If the elbow overruns, one block must catch the outer arm at both ends of its swing.

Datum: the elbow axis; x along the boom's tip, outward; y up; z along the axis.
- The block stands on a 16 mm plate whose face is at x = −146. The plate can be drilled from behind.
- The arm's end is round, radius 75 mm, and turns past it.
- Folded, at −118°, a buffer arrives. On the arm it is centred at x = 95, 30 mm across, and its flat face is 95 mm below the arm's centre line. It lies at z = −41 to −11.
- Raised, at +48°, a sleeved pin arrives. It is 24 mm across, centred at x = 12 on the arm's top, and reaches from 75 to 97 mm above the centre line. It lies at z = −22 to 2.

Allow 8 kN from the buffer and 5.5 kN from the pin. Three a year.

Both blows come in the same plane, so the block is one profile milled from 6061-T6 and faced to a width of 44 mm, from z = −42 to 2. That just covers buffer and pin.

The lower slope is drawn with the arm at −118°, parallel to the buffer's face. It is flat for about 37 mm, so the 30 mm buffer lands square on it. The nose is drawn with the arm at +48°, along the pin's side, and starts 79 mm from the axis. That leaves about 4 mm to the turning arm, and the pin bears over 15 mm, below its chamfered end.

Both thrusts run back into the mounting face at about y = −30, inside a foot that reaches from −56 to 67. So neither tips the block, and two M8 screws from behind, in threads 19 mm deep, only have to keep it from sliding.

A 30 mm hole, clear of the pin's line of thrust, saves about 80 g.

The model, in CadQuery:

```python
"""Elbow stop. Stands on the fork base: the arm's buffer meets its slope when folded, and the arm's pin its nose when raised"""

import math

import cadquery as cq

FORK_DROP = 146
ARM_R = 75
ARM_BUFFER_D = 30
ARM_BUFFER_L = 20
ELBOW_BUFFER = (95, -26)
ELBOW_PIN, ELBOW_PIN_D, ELBOW_PIN_L, ELBOW_STOP_Z = (12, -10), 24, 22, (-42, 2)
ELBOW_SWING = (-110, 40)
ELBOW_OVERRUN = 8
ELBOW_STOPS = (ELBOW_SWING[0] - ELBOW_OVERRUN, ELBOW_SWING[1] + ELBOW_OVERRUN)

ELBOW_STOP_SCREWS = [(-18, -18), (18, -18)]


def swung(angle, x, y):
    """Where a point of the arm lies in the fork when the arm stands at this angle."""
    a = math.radians(angle)
    return x * math.cos(a) - y * math.sin(a), x * math.sin(a) + y * math.cos(a)


(folded, raised), buffer, pin = ELBOW_STOPS, -ARM_R - ARM_BUFFER_L, ELBOW_PIN[0] - ELBOW_PIN_D / 2
reach = ARM_BUFFER_D / 2 + 4
toe, knee = (swung(folded, ELBOW_BUFFER[0] + s, buffer) for s in (reach, -reach))
chin, brow = (swung(raised, pin, ARM_R + s) for s in (4, ELBOW_PIN_L + 3))
z0, z1 = ELBOW_STOP_Z
mid = (z0 + z1) / 2

stop = (
    cq.Workplane("XY", origin=(0, 0, z0))
    .polyline([(-FORK_DROP, toe[1]), toe, knee, chin, brow, (-FORK_DROP, brow[1])])
    .close()
    .extrude(z1 - z0)
    .edges(cq.selectors.NearestToPointSelector((*knee, mid)))
    .fillet(12)
    .edges(cq.selectors.NearestToPointSelector((*brow, mid)))
    .fillet(2)
    .faces(">Z")
    .workplane(origin=(30 - FORK_DROP, 46, z1))
    .hole(30)
)
screw_holes = (
    cq.Workplane("YZ", origin=(-FORK_DROP, 0, 0))
    .pushPoints(ELBOW_STOP_SCREWS)
    .circle(8 / 2)
    .extrude(19)
)

result = stop.cut(screw_holes)
```
